The cylinder of a metering syringe in an autosampler; one for each of 200 instruments a year. Datum: the piston's axis and the underside of the valve above it; z up, mm.
- The valve has a 1/4-28 UNF port, 6 deep, with a flat seat and a 1.2 passage. A soft washer, 14 outside and 1.4 thick, lies under the valve.
- The ruby piston is 3.175 across. Its end travels from z -32 to z -6, and it must not rub on the cylinder.
- A lip seal, 6.4 outside and 3 long, stands on a steel gland nut at z -40.5.
- The gland nut is threaded M10x1 from its top at z -32, and is 14 outside. A bracket steadies it.
- Low pressure; the seal drags with about 5 N.
- It is wetted by water and alcohol, and is taken off by hand when the seal is worn.

Everything here is round and on one axis, so the barrel is turned from PPSU rod, from both ends. PPSU stands water and alcohol, and its threads are strong enough for hand tightening. Stronger solvents would need a test.

The top is a 1/4-28 stud that reaches 6 mm into the port and seals on its flat seat. Below it the neck leaves 1.5 mm for the 1.4 mm washer, so the washer doesn't keep the stud off its seat.

The chamber is 3.3 mm across, 0.06 mm clear of the piston all round: the seal does the sealing, and little liquid stays beside the ruby. It ends at z -4, 2 mm beyond the piston's highest point, in a 1 mm passage.

The lower end has the M10x1 thread, and below it a plain 8.6 mm nose with the 6.4 x 3 mm seal pocket. The nose's wall is 1.1 mm, and the gland surrounds it. The body is 12.5 mm across, and its shoulder at z -32 stops the gland.

The mouth of the seal pocket has a smooth chamfer, 7 mm across and 0.5 mm deep. The seal's free lips are about 6.7 mm across and go in first, so a sharp 6.4 mm edge would stand 0.15 mm in their way all round, and could cut them whenever a seal is changed. The nose's wall is still 0.8 mm at the mouth.

The part in CadQuery (millimetres):

```python
"""Barrel. z = 0 is its lower shoulder; the stud on top is a 1/4-28 UNF fitting."""

import cadquery as cq

FLAT_PORT = (6.35, 0.907)  # diameter and pitch of the stud's 1/4-28 UNF thread
FINE_M10 = (10, 1)
PORT_DEPTH = 6
SEAL_D = 6.4
SEAL_L = 3
SEAL_LEAD = (7, 0.5)  # diameter and depth of the smooth chamfer that leads the seal's lips in
SELECTOR_Z = 211
SELECTOR_D = 36
BARREL_D = 12.5
BARREL_Z = 161
GLAND_L = 11


def turned(profile):
    """Revolves a profile of (diameter, z) about the Z axis."""
    return (
        cq.Workplane("XZ")
        .polyline([(d / 2, z) for d, z in profile])
        .close()
        .revolve(360, (0, 0, 0), (0, 1, 0))
    )


neck = SELECTOR_Z - SELECTOR_D / 2 - BARREL_Z
stud, core, end = FLAT_PORT[0], 5.1, 2.5 - GLAND_L

result = turned([
    (SEAL_D, end + SEAL_LEAD[1]),
    (SEAL_LEAD[0], end),
    (8.6, end),
    (8.6, end + 2.5),
    (FINE_M10[0], end + 3.2),
    (FINE_M10[0], -2),
    (8.6, -2),
    (8.6, 0),
    (BARREL_D, 0),
    (BARREL_D, neck - 2.5),
    (BARREL_D - 2, neck - 1.5),
    (core, neck - 1.5),
    (core, neck),
    (stud, neck),
    (stud, neck + 3),
    (core, neck + 3.6),
    (core, neck + PORT_DEPTH),
    (1, neck + PORT_DEPTH),
    (1, neck - 4),
    (3.3, neck - 4),
    (3.3, end + SEAL_L),
    (SEAL_D, end + SEAL_L),
])
```
